The sliding table of a bench robot has its drive under a long sheet cover. Design the plate that holds up each end of this cover and stops the table if it overruns.

Datum: middle of the drive, on the casting's flat deck.

- The cover's underside is 27.8 mm above the deck, and it is 129.6 mm wide inside. Its two M3 screws per end sit 40 mm each side of the middle, 4 mm in from the cover's end.
- Two buffers, 12 mm across, strike the plate 31.5 mm each side of the middle and 17 mm up. Together they push with up to 1.8 kN (estimate).
- The aluminium deck takes M3 threads 8.5 mm deep, up to 54 mm from the middle.
- Along the drive, 8.4 mm of flat deck are free, between a kerb 3 mm high and the deck's broken outer edge.

The place is dry, but adhesive may drip on it. Two per robot, 800 a year.

This is a stop first and a cover support second. The buffers try to tip it over its outer edge, so I make it 8 mm deep, which ends it flush with the cover, and mill it from 6061: 127 x 8 x 27.8 mm. The width leaves 1.3 mm to the cover on each side.

Four M3 screws go down into the deck, at 16 and 50 mm each side, so that each buffer lands between two of them. They stand 4 mm from the tipping edge. Each carries 1,800 x 17 / 4 / 4 = 1.9 kN, so I choose class 12.9. The cover's help isn't counted.

Their heads sit in 6 mm counterbores, 9 mm above the deck. An M3 x 16 screw then has 7 mm of thread in the casting, and the top stays free for the cover. Two M3 threads, 7 mm deep, take the cover's screws. Powder coat keeps adhesive off the metal. The foot, the counterbores and the threads are masked, because coat under such short screws creeps and lets them slacken.

CAD program (FreeCAD, mm):

```python
"""End plate."""

import math
import FreeCAD as App
import Part
from FreeCAD import Vector

DECK = 128
COVER_T = 1.2
Y_COVER_TOP = 157
END_T, END_W, END_H = 8, 127, Y_COVER_TOP - COVER_T - DECK
Y_COVER_SCREWS, END_SCREWS, END_SCREW_SEAT = (-40, 40), (-50, -16, 16, 50), 9
PITCH = {3: 0.5, 4: 0.7, 5: 0.8, 6: 1}
CLEAR = {3: 3.4, 4: 4.5, 5: 5.5, 6: 6.6}
DRILL_POINT = 140
DOWN = Vector(0, 0, -1)


def tapped(thread, depth, way, at):
    core, full = pilot(thread, depth)
    cutters = []
    for p in at:
        cutters += [
            Part.makeCylinder(thread / 2, depth, p, way),
            Part.makeCylinder(core / 2, full, p, way),
            Part.makeCone(core / 2, 0, point_length(core), p + way * full, way)]
    return cutters


def cleared(thread, depth, way, at, sink):
    cutters = []
    for p in at:
        cutters += [
            Part.makeCylinder(CLEAR[thread] / 2, depth, p, way),
            Part.makeCylinder(sink[0] / 2, sink[1], p, way)]
    return cutters


def pilot(thread, depth):
    """Diameter and full depth of the drill that opens these holes."""
    return round(thread - PITCH[thread], 2), depth + 3 * PITCH[thread]


def point_length(d):
    return d / 2 / math.tan(math.radians(DRILL_POINT / 2))


END_HOLES = {
    "foot": cleared(3, END_H, DOWN, [Vector(x, 0, END_H) for x in END_SCREWS], (6, END_H - END_SCREW_SEAT)),
    "cover": tapped(3, 7, DOWN, [Vector(x, 0, END_H) for x in Y_COVER_SCREWS])}

plate = Part.makeBox(END_W, END_T, END_H, Vector(-END_W / 2, -END_T / 2, 0))
for cutters in END_HOLES.values():
    plate = plate.cut(cutters)

result = plate
Part.show(result)
```
